Needed: a fitting that joins a drone's leg to the skid it stands on, 400 a year, one design for all four corners.

Take the point where the leg's axis meets the skid's axis as datum. The two are square to each other. The skid lies level, and the leg leans 22° from upright.

- Skid: 25 mm tube that passes right through. Its bolt hole for M4 lies 23 mm from the datum, toward the skid's nearer end, and runs square to both leg and skid.
- Leg: 25 mm tube with a 1 mm wall. It ends 15 mm from the datum, with a 0.5 mm chamfer outside, and has an M4 hole at 44 mm, parallel to the skid.
- The bolts are 40 mm long and take locknuts.
- The floor is 20 mm below the skid's axis, as long as the foam sleeves on which the skid rests are not pressed.
- Landing pushes each leg down with 199 N.
- Mud, water and farm chemicals.

Two crossing sockets in one small body would need a mould with sliding cores, which 400 a year hardly repay. I print it in PA12, which is tough and does not rust.

The skid's barrel is 33 mm across and 60 mm long. The leg's is 32 mm across and reaches 58 mm up. Both bores are 25.3 mm, so the outer walls are 3.35 mm or more, and the tubes slide in without reaming. Between leg and skid 2.35 mm is left at the thinnest. The barrel's underside is 3.5 mm off the floor while the foam is unpressed; in a hard landing the foam gives, and the barrel may touch.

The leg stands on a floor 15 mm from the skid's axis, so the landing load goes through it rather than through the bolt. Along the leaning leg it is 199 N × cos 22° = 185 N, and on the 33 mm² that the chamfer and the drains leave under the tube's end 5.6 MPa. The other 75 N pushes across the leg, on the socket's wall.

Water and farm chemicals run in at the open top of the leg's socket. On a closed floor they would stand round the aluminium leg's foot, up to the bolt hole, and eat it. So a 4 mm drain runs in from each side, square to leg and skid, centred on the face of the floor and ending 9 mm from the leg's axis, so that it passes under the tube's wall. As the leg leans, one drain lies at the floor's lowest edge and empties both socket and tube. The other lets the piece fit either way round; at most a drop stays in its blind end, below the tube.

The skid hole lies toward the front on one corner and toward the rear on the next. I put one at 23 mm on both sides, and the same piece fits all four.

The model, in CadQuery:

```python
"""Skid tee."""

import cadquery as cq

CLEAR = {3: 3.4, 4: 4.5, 5: 5.5, 6: 6.6}
LEG_D = 25
CROSS_BOLT = 14
TEE_D, TEE_W, TEE_L, TEE_SEAT, TEE_PLAY = 33, 60, 58, 15, 0.3
DRAIN_D, DRAIN_FROM = 4, 9                     # the drains start so far from the leg's axis, inside the tube's wall

LEG_BOLT_Z = TEE_L - CROSS_BOLT
SKID_BOLT_Y = TEE_W / 2 - 7

skid_bore = cq.Workplane("XZ").circle((LEG_D + TEE_PLAY) / 2).extrude(TEE_W, both=True)
leg_bore = cq.Workplane("XY", origin=(0, 0, TEE_SEAT)).circle((LEG_D + TEE_PLAY) / 2).extrude(TEE_L)
leg_bolt = cq.Workplane("XZ", origin=(0, 0, LEG_BOLT_Z)).circle(CLEAR[4] / 2).extrude(TEE_D, both=True)
skid_bolts = (
    cq.Workplane("YZ")
    .pushPoints([(-SKID_BOLT_Y, 0), (SKID_BOLT_Y, 0)])
    .circle(CLEAR[4] / 2)
    .extrude(TEE_D, both=True)
)

tee = (
    cq.Workplane("XZ")
    .circle(TEE_D / 2)
    .extrude(TEE_W / 2, both=True)
    .union(cq.Workplane("XY").circle((TEE_D - 1) / 2).extrude(TEE_L))
    .cut(skid_bore)
    .cut(leg_bore)
    .cut(leg_bolt)
    .cut(skid_bolts)
)
for side in (-1, 1):
    drain = (
        cq.Workplane("YZ", origin=(side * DRAIN_FROM, 0, TEE_SEAT))
        .circle(DRAIN_D / 2)
        .extrude(side * TEE_D)
    )
    tee = tee.cut(drain)

result = tee
```
